- Two upright steel plates, 15 mm thick, carry a robot's shoulder between them. This part keeps them parallel, 216 mm apart between inner faces.
- One M12 x 35 screw comes through each plate, on the part's axis.
- Push and pull along the axis: at most about 4 kN, when the robot's waist runs onto its end buffers.
- On one of the two, a cable clip is held by an M4 screw on the side, 150 mm from one end. Both are to be made alike.
- Indoors, behind covers, with some solvent vapour.
- 100 a year, two in each robot.

Length is what counts here: both ends must be square and 216 mm apart, or the screws pull the plates out of line. A bright S235 bar, faced and tapped at both ends, gives that with little turning. Zinc plating protects it.

The 4 kN is small; over the tapped section of 594 mm² it is 7 MPa. The diameter of 30 mm comes from the ends. Round an M12 thread it leaves 9 mm of wall, and a broad face that keeps the plate from tilting.

The screws reach 20 mm past the plates, so the threads are 23 mm deep. The clip's M4 thread is 10 mm deep in the side, far from both end threads. Both bars have it, so either fits either place.

The model, in CadQuery:

```python
"""Tie bar."""

import cadquery as cq

EDGE = 0.5
PITCH = {3: 0.5, 4: 0.7, 5: 0.8, 6: 1, 8: 1.25, 10: 1.5, 12: 1.75, 16: 2, 20: 2.5}
CHEEK_Y = 108
BAR_D = 30


def holes(body, seats, d, depth):
    """Holes that go down from each seat."""
    for seat in seats:
        body = body.cut(cq.Workplane(seat).circle(d / 2).extrude(-depth))
    return body


def taps(body, seats, m, depth):
    """Blind threads, with the core hole three pitches deeper."""
    body = holes(body, seats, m, depth)
    return holes(body, seats, m - PITCH[m], depth + 3 * PITCH[m])


CLIP_SEAT = cq.Plane(origin=(-BAR_D / 2, 0, 150), xDir=(0, 1, 0), normal=(-1, 0, 0))


def distance_bar(length):
    body = cq.Workplane("XY").circle(BAR_D / 2).extrude(length).edges("%CIRCLE").chamfer(EDGE)
    top = cq.Plane(origin=(0, 0, length), xDir=(1, 0, 0), normal=(0, 0, 1))
    bottom = cq.Plane(origin=(0, 0, 0), xDir=(1, 0, 0), normal=(0, 0, -1))
    return taps(body, [top, bottom], 12, 23)


bar = distance_bar(2 * CHEEK_Y)
result = taps(bar, [CLIP_SEAT], 4, 10)
```
